This cap closes the drive end of a linear axis and joins its screw bearing to its gearbox. Datum: the beam's end face, its centreline, and the bed.

The beam is 120 x 44, with M4 threads at (±55.5, 8) and (±49.5, 34), and 4 mm dowels standing out 5 at (±33, 35.5). The screw axis is at height 22.5. On it, from inside, comes a bearing housing with a 25.96 x 3 spigot and M3 threads at (±15.5, ±8) about the axis. From outside comes a gearbox with the same spigot and M4 screws at (±25, ±13).

Between them turns a 20 mm coupling that ends 15.5 from the datum; its clamp screw, 10.5 out and 6.7 to one side, is tightened from above. A 12 mm cover strip, 1.8 thick, top at 44.3, enters 4.6 and must be clamped, under a steel plate 13 x 4.6 x 2. Its two legs reach down to height 40 and out to 4.3 from the centreline. Two rubber pads with 4 mm stems sit at (±21, 45.5).

The axis must shift 0.2 mm any way before tightening. Crash pull: 2.2 kN. Yearly: 300.

Housing and gearbox must share one centre, so a single 26 mm bore runs right through and pilots both spigots. It also clears the coupling by 3 mm all round.

The thickness follows: the coupling ends at 15.5 and the gearbox's spigot takes the last 3 mm, so 21 mm leaves a 2.5 mm gap.

The dowel holes are 4.4 mm, which lets the cap move 0.2 mm each way while the axis is lined up; the four M4 screws then hold it. In a crash the upper two take the most, as the pull lies 14.5 above the lower two and the rows are 26 apart: 2,200 x 14.5 / 26 / 2 = 613 N each. Their heads are sunk, with 9.5 mm of metal under them. The housing's M3 heads are sunk too, because the gearbox covers them.

A 9 mm hole from the top reaches the coupling's screw. A pocket 5.2 deep takes the strip, with an M3 thread above it for a set screw. The underside stays 0.5 mm clear of the bed.

It is milled from 6061-T6 plate in three set-ups.

The part in CadQuery (millimetres):

```python
"""Drive cap."""

import cadquery as cq

PITCH = {2.5: 0.45, 3: 0.5, 4: 0.7, 5: 0.8}
CORE = {2.5: 2.05, 3: 2.5, 4: 3.3, 5: 4.2}  # tap drills
CLEARANCE = {2.5: 2.9, 3: 3.4, 4: 4.5, 5: 5.5}
HEAD_ROOM = {2.5: 4.8, 3: 6, 4: 8}  # counterbores
RUN_OUT = 2  # pitches of core hole below a blind thread
LEAD_IN = 0.5
DOWEL_D = 4
AXIS_Z = 22.5  # the screw's axis, in line with the gearbox
CROWN_Z = 44
CAP_W, CAP_SIDE_H, CAP_H = 124, 46, 50.5
CAP_FOOT_Z = 0.5  # clear of the bed that the beam is bolted to
CAP_CORNER_R, CAP_CHAMFER = 1.5, 0.6
DRIVE_CAP_T = 21
CAP_GRIP = 9.5
CAP_BORE = 26  # centres both the bearing housing and the gearbox
CAP_ACCESS_D, CAP_ACCESS_X, CAP_ACCESS_Y, CAP_ACCESS_DEPTH = 9, 10.5, -8.5, 21  # key hole over the coupling's screw
CAP_DOWEL_DEPTH = 6
DRIVE_CAP_PLAY = 0.4  # round its dowels, so that the screw's axis can be lined up
BUFFER_STEM_D = 4
BUFFER_HOLE_DEPTH = 6
BUFFER_Y = 21
CAP_BUFFER_Z = 45.5
BAND_T = 1.8
BAND_PROUD = 0.3
BAND_TOP = CROWN_Z + BAND_PROUD
BAND_Z = BAND_TOP - BAND_T
BAND_POCKET_W, BAND_POCKET_H, BAND_POCKET_DEPTH, BAND_POCKET_R = 16, 4, 5.2, 1.6
LEG_HOLE_D, LEG_HOLE_Y, LEG_HOLE_Z = 3.5, 3.6, 41.3  # room for the strip's legs
BAND_SCREW_X = 3.4
HOUSING_SCREW_SINK = 3.5
MOUNT_THREAD = 9


def fours(a, b):
    """The four places at plus and minus a, plus and minus b."""
    return [(-a, -b), (a, -b), (a, b), (-a, b)]


CAP_SCREWS = [(-55.5, 8), (-49.5, 34), (49.5, 34), (55.5, 8)]
CAP_DOWELS = [(-33, 35.5), (33, 35.5)]
CAP_BUFFERS = [(-BUFFER_Y, CAP_BUFFER_Z), (BUFFER_Y, CAP_BUFFER_Z)]
LEG_HOLES = [(-LEG_HOLE_Y, LEG_HOLE_Z), (LEG_HOLE_Y, LEG_HOLE_Z)]
HOUSING_SCREWS = fours(15.5, 8)
MOUNT_SCREWS = fours(25, 13)

BEAM_FACE = cq.Workplane("YZ")
TOP = cq.Workplane("XY", origin=(0, 0, CAP_H))


def cap_body(thickness):
    """The outline, with what serves the beam's screws, the pads and the strip; the face against the beam lies on x = 0."""
    band_pocket = (
        cq.Workplane("YZ", origin=(0, 0, BAND_Z + BAND_POCKET_H / 2))
        .rect(BAND_POCKET_W, BAND_POCKET_H)
        .extrude(BAND_POCKET_DEPTH)
        .edges("|X")
        .fillet(BAND_POCKET_R)
    )
    return (
        cq.Workplane("YZ")
        .moveTo(-CAP_W / 2, CAP_SIDE_H)
        .lineTo(-CAP_W / 2, CAP_FOOT_Z)
        .lineTo(CAP_W / 2, CAP_FOOT_Z)
        .lineTo(CAP_W / 2, CAP_SIDE_H)
        .threePointArc((0, CAP_H), (-CAP_W / 2, CAP_SIDE_H))
        .close()
        .extrude(thickness)
        .edges("|X")
        .fillet(CAP_CORNER_R)
        .faces(">X")
        .edges()
        .chamfer(CAP_CHAMFER)
        .copyWorkplane(cq.Workplane("YZ", origin=(thickness, 0, 0)))
        .pushPoints(CAP_SCREWS)
        .cboreHole(CLEARANCE[4], HEAD_ROOM[4], thickness - CAP_GRIP)
        .copyWorkplane(BEAM_FACE)
        .pushPoints(CAP_BUFFERS)
        .circle(BUFFER_STEM_D / 2)
        .cutBlind(BUFFER_HOLE_DEPTH)
        .cut(band_pocket)
        .copyWorkplane(BEAM_FACE)
        .pushPoints(LEG_HOLES)
        .circle(LEG_HOLE_D / 2)
        .cutBlind(BAND_POCKET_DEPTH)
        .copyWorkplane(TOP)
        .pushPoints([(BAND_SCREW_X, 0)])
        .hole(3, CAP_H - BAND_TOP)  # M3 for the band's set screw
    )


bore = (
    cq.Workplane("XY", origin=(0, 0, AXIS_Z))
    .polyline([
        (0, 0),
        (0, CAP_BORE / 2 + LEAD_IN),
        (LEAD_IN, CAP_BORE / 2),
        (DRIVE_CAP_T - LEAD_IN, CAP_BORE / 2),
        (DRIVE_CAP_T, CAP_BORE / 2 + LEAD_IN),
        (DRIVE_CAP_T, 0),
    ])
    .close()
    .revolve(360, (0, 0, 0), (1, 0, 0))
)

cap = (
    cap_body(DRIVE_CAP_T)
    .copyWorkplane(BEAM_FACE)
    .pushPoints(CAP_DOWELS)
    .circle((DOWEL_D + DRIVE_CAP_PLAY) / 2)
    .cutBlind(CAP_DOWEL_DEPTH)
    .cut(bore)
    .copyWorkplane(cq.Workplane("YZ", origin=(DRIVE_CAP_T, 0, AXIS_Z)))
    .pushPoints(HOUSING_SCREWS)
    .cboreHole(CLEARANCE[3], HEAD_ROOM[3], HOUSING_SCREW_SINK)
    .pushPoints(MOUNT_SCREWS)
    .hole(4, MOUNT_THREAD)
    .pushPoints(MOUNT_SCREWS)
    .hole(CORE[4], MOUNT_THREAD + RUN_OUT * PITCH[4])
    .copyWorkplane(TOP)
    .pushPoints([(CAP_ACCESS_X, CAP_ACCESS_Y)])
    .hole(CAP_ACCESS_D, CAP_ACCESS_DEPTH)
)

result = cap
```
